This is the tray of an unearthed mains battery charger, 100,000 a year, for dry rooms. Datum in mm: x back from the front edge, y from the centreline, z from the table.
- Upper shell, and behind x 127 the rear cap: meet it at z 12, together 147x88; skirt 1.1 thick, free inside up to z 13.7. The upper shell's partition, between cells and supply, comes down to the board at x 72.
- Main board: 138.5x81 from x 3.5 (56 wide behind 131.5; 73 wide at x 34 to 52 and 74 to 92, where air rises past it), underside z 4.3; screws (19.5, 0), (60, ±37). Its slot, 2.2x30.4 at (102, -11.5), takes a screen beside the mains parts.
- Rear cap: screw bosses end at z 25.6, (137.3, ±34). A sheet with 5 mm holes lies there at z 25.
- USB socket: mouth 12.5x5.1 at x 106.8, z 9.4; face y -42.2.
- Mains inlet: 22 wide, from z 5.9; groove x 143.6 to 147 takes the cord's pull.
- Screws 2.2, heads 4.2, from below; four feet 8x1.5.
- Air enters ahead of x 93 only.
- No side slide.

The tray has to carry the board, hold two sockets and stay safe to touch, from a mould without slides. I make it in flame-retardant PC-ABS. Both socket openings are notches in the rim, so the sockets drop in from above and the mould opens straight.

The sides lean 7 degrees, and a tongue 1 mm thick and 1.5 high locates the upper shell and the cap. Seven 3 mm posts and three screw posts support the board. Two towers rise to z 25, each with a short spigot for the sheet; deep counterbores let 13 mm screws reach the cap and leave 1.9 mm under each head, spigot included. The three screw posts leave 1.3 mm.

The screen stands through the board's slot up to the sheet. A low rib at x 72 carries the partition on below the board. Ribs beside the inlet notch end 0.1 mm from the groove's inner face and take the cord's pull. Air comes through 32 slots, 18 x 1.5 mm, which end at x 92.

The model, in FreeCAD:

```python
"""Lower shell."""

import FreeCAD as App
import Part
from FreeCAD import Vector
from math import radians, tan

LENGTH, WIDTH, WALL, DRAFT, PLAY = 147, 88, 2, 1, 0.2
BASE = 1
SEAM = 12
DECK = 19
TRAY_LEAN = 7
EDGE = 0.6
SEAM_GAP = 0.3
FLOOR_T, SKIRT_T, TONGUE_T, TONGUE_H, RIB_T = 1.8, 1.1, 1, 1.5, 1.4
VENT_X, VENT_L, VENT_W, VENT_PITCH, VENTS = (43, 83), 18, 1.5, 5, 16
PARTITION_X = 72
FENCE_AT = (102, -11.5)
FENCE_L = 29
SCREEN_T = 1.1
SHEET_T = 0.5
FOOT_D, FOOT_H, FEET = 8, 1.5, [(x, y) for x in (14, 124) for y in (-33, 33)]
BED_T = 1.5
BOARD_T = 1.6
MAIN_Z = 5.9
MAIN_W = 81
CLEAR_D = 2.5
BOSS_D = 4.6
HEAD_BORE = 5.4
SEAT_T = 1.3
FRONT_SCREW = (19.5, 0)
MAIN_SCREWS = [FRONT_SCREW, (60, -37), (60, 37)]
CAP_SCREWS, TOWER_Z = [(137.3, -34), (137.3, 34)], 25
SPIGOT_Z = TOWER_Z + SHEET_T + PLAY / 2
SEATS = [(at, MAIN_Z - BOARD_T) for at in MAIN_SCREWS] + [(at, TOWER_Z) for at in CAP_SCREWS]
REST_D, RESTS = 3, [(x, s * y) for x, y in ((6.5, 37), (107, 38), (139, 22)) for s in (-1, 1)] + [(97, -16)]
USB_X = 106.8
USB_FACE = -42.2
USB_MOUTH = (12.5, 5.12)
USB_SHEET = 0.3
USB_NOTCH = (13, 5.2)
INLET_W = 22
INLET_GROOVE = 3.4
CHEEK_X = LENGTH - INLET_GROOVE + PLAY / 2


def run(rise, angle):
    return rise * tan(radians(angle))


def rectangle(x0, x1, y0, y1, z):
    return Part.makePolygon([Vector(x0, y0, z), Vector(x1, y0, z), Vector(x1, y1, z), Vector(x0, y1, z), Vector(x0, y0, z)])


def block(x0, x1, width, z0, z1, draft=DRAFT, y=0):
    """A drafted block, full size at z0."""
    inset = run(abs(z1 - z0), draft)
    y0, y1 = y - width / 2, y + width / 2
    return Part.makeLoft(
        [rectangle(x0, x1, y0, y1, z0), rectangle(x0 + inset, x1 - inset, y0 + inset, y1 - inset, z1)],
        True,  # solid
        True,  # ruled
    )


def post(at, d, z0, z1, draft=0.5):
    """A drafted round, d across at z0."""
    height = abs(z1 - z0)
    return Part.makeCone(d / 2, d / 2 - run(height, draft), height, Vector(*at, z0), Vector(0, 0, z1 - z0))


def screen(x, width, z0, z1, y=0):
    """A thin wall across the case, from its free edge at z0 to its root."""
    return block(x - SCREEN_T / 2, x + SCREEN_T / 2, width, z0, z1, -0.5, y)


def inlet_notch(bottom, mouth):
    """Tray and cap each take half of the mains inlet."""
    return block(LENGTH - 2 * WALL, LENGTH + 1, INLET_W + 2 * PLAY, bottom, mouth, -DRAFT)


def cheeks(z0, z1):
    """A rib each side of the notch, which fills the inlet's groove and takes the pull of the cord."""
    return [block(CHEEK_X, LENGTH - WALL + PLAY, RIB_T, z0, z1, -0.5, s * (INLET_W + RIB_T) / 2) for s in (-1, 1)]


def bores():
    """Counterbores of the case screws and seats of the feet."""
    return [post(at, HEAD_BORE, z - SEAT_T, 0, -0.5) for at, z in SEATS] + [post(at, FOOT_D + 0.4, FOOT_H, 0, -DRAFT) for at in FEET]


def round_bottom(shape):
    """Fillet the edges of the lowest face."""
    bottom = min(shape.Faces, key=lambda face: face.CenterOfMass.z)
    return shape.makeFillet(EDGE, bottom.Edges)


def lower_form():
    """The lower shell before it is hollowed."""
    outer = SKIRT_T + PLAY
    form = block(0, LENGTH, WIDTH, SEAM, BASE, TRAY_LEAN)
    top = max(form.Faces, key=lambda face: face.CenterOfMass.z)
    form = round_bottom(form.makeChamfer(SEAM_GAP, top.Edges))
    return form.fuse(block(outer, LENGTH - outer, WIDTH - 2 * outer, SEAM, SEAM + TONGUE_H))  # tongue


def slot(x, y, z, length, width, height):
    """An upright slot along X, centred on x and y."""
    r = width / 2
    a = length / 2 - r
    outline = Part.Wire([
        Part.LineSegment(Vector(x - a, y - r, z), Vector(x + a, y - r, z)).toShape(),
        Part.Arc(Vector(x + a, y - r, z), Vector(x + a + r, y, z), Vector(x + a, y + r, z)).toShape(),
        Part.LineSegment(Vector(x + a, y + r, z), Vector(x - a, y + r, z)).toShape(),
        Part.Arc(Vector(x - a, y + r, z), Vector(x - a - r, y, z), Vector(x - a, y - r, z)).toShape(),
    ])
    return Part.Face(outline).extrude(Vector(0, 0, height))


floor, rest, inner = BASE + FLOOR_T, MAIN_Z - BOARD_T, SKIRT_T + PLAY + TONGUE_T

# Hollow, posts, screens and vents
hollow = round_bottom(block(inner, LENGTH - inner, WIDTH - 2 * inner, SEAM, floor, TRAY_LEAN))
hollow = hollow.fuse(block(inner, LENGTH - inner, WIDTH - 2 * inner, SEAM, TOWER_Z, -DRAFT))
tray = lower_form().cut(hollow)
for at in RESTS:
    tray = tray.fuse(post(at, REST_D, rest, floor - 0.5, -DRAFT))
tray = tray.fuse(screen(PARTITION_X, MAIN_W + 1, rest, floor - 0.5))
tray = tray.fuse(screen(FENCE_AT[0], FENCE_L, TOWER_Z, floor - 0.5, FENCE_AT[1]))
for cheek in cheeks(SEAM + TONGUE_H, floor):
    tray = tray.fuse(cheek)
for at, z in SEATS:
    tray = tray.fuse(post(at, HEAD_BORE + 2 * BED_T, z, floor - 0.5, -0.5))
for at in CAP_SCREWS:
    tray = tray.fuse(post(at, BOSS_D, SPIGOT_Z, TOWER_Z, -DRAFT))
tray = tray.removeSplitter()
for at, z in SEATS:
    tray = tray.cut(post(at, CLEAR_D, z + 1, 0, -0.5))
for bore in bores():
    tray = tray.cut(bore)
vents = [
    slot(x, (i - (VENTS - 1) / 2) * VENT_PITCH, BASE, VENT_L, VENT_W, FLOOR_T)
    for x in VENT_X
    for i in range(VENTS)
]
tray = tray.cut(vents)

# USB opening, the seat of the socket behind it, and the inlet's notch
seat = USB_MOUTH[0] / 2 + USB_SHEET + 2 * PLAY
tray = tray.cut(block(USB_X - USB_NOTCH[0] / 2, USB_X + USB_NOTCH[0] / 2, 3 * WALL, SEAM - USB_NOTCH[1], DECK, -DRAFT, -WIDTH / 2))
tray = tray.cut(block(USB_X - seat, USB_X + seat, WALL, MAIN_Z + 0.4, DECK, -DRAFT, USB_FACE - PLAY + WALL / 2))
tray = tray.cut(inlet_notch(MAIN_Z, DECK))

result = tray.removeSplitter()
Part.show(result)
```
